- Guides one end of a turning gear pin in a servo and takes the thrust of the gear beside it. Datum: thrust face.
- Pin: hardened and ground, 1.995 mm, full diameter for at least 1.65 mm behind the thrust face.
- Housing: aluminium with a 3.5 mm hole, its mouth chamfered 0.15 mm. The housing face is 0.3 mm behind the thrust face. One housing is 1.7 mm thick and open behind until the motor is fitted; its flat face then lies against the back of the housing and covers part of the hole, so the bush must end less than 2 mm behind the thrust face. The other hole is 1.85 mm deep.
- Up to 190 N sideways at stall, 428 rpm when free. At one of the two bushes the gear on the thrust face runs loose on the pin, at up to 5,440 rpm. Greased.
- Play in the pin shows up as play in the steering.
- Two per servo, so 6,000 a year.

190 N on 2 mm × 1.55 mm of bearing length is about 60 MPa. That is heavy for a bush this small, but it comes at stall, when the pin hardly turns. Phosphor bronze with grease suits it, and a ball bearing would not fit the 3.5 mm hole round this pin.

It is turned from bar, with bore and thrust face cut in one set-up so they are square. The bore is 2.01 mm, 0.015 mm over the pin, to keep the steering tight. The body is 0.025 mm over its hole and is pressed in on a mandrel that keeps the bore to size.

The 4.4 mm flange, 0.3 mm thick, rests on the housing beyond its chamfer. At 1.9 mm overall, the same bush suits the open and the blind hole.

CAD program (CadQuery, mm):

```python
"""Pin bush. Origin on its thrust face."""

import cadquery as cq

BUSH_D, BUSH_L, BUSH_FLANGE_D, BUSH_FLANGE_T, BUSH_EDGE = 3.5, 1.9, 4.4, 0.3, 0.2
BUSH_BORE, BUSH_PRESS = 2.01, 0.025  # pressed in on a sizing mandrel, which keeps the bore
GEAR_EDGE = 0.1

bush = (
    cq.Workplane("XY")
    .circle((BUSH_D + BUSH_PRESS) / 2)
    .extrude(BUSH_L)
    .faces(">Z")
    .edges()
    .chamfer(BUSH_EDGE)
    .union(cq.Workplane("XY").circle(BUSH_FLANGE_D / 2).extrude(BUSH_FLANGE_T))
    .faces("<Z")
    .workplane(origin=(0, 0, 0))
    .cskHole(BUSH_BORE, BUSH_BORE + 2 * GEAR_EDGE, 90)
)

result = bush
```
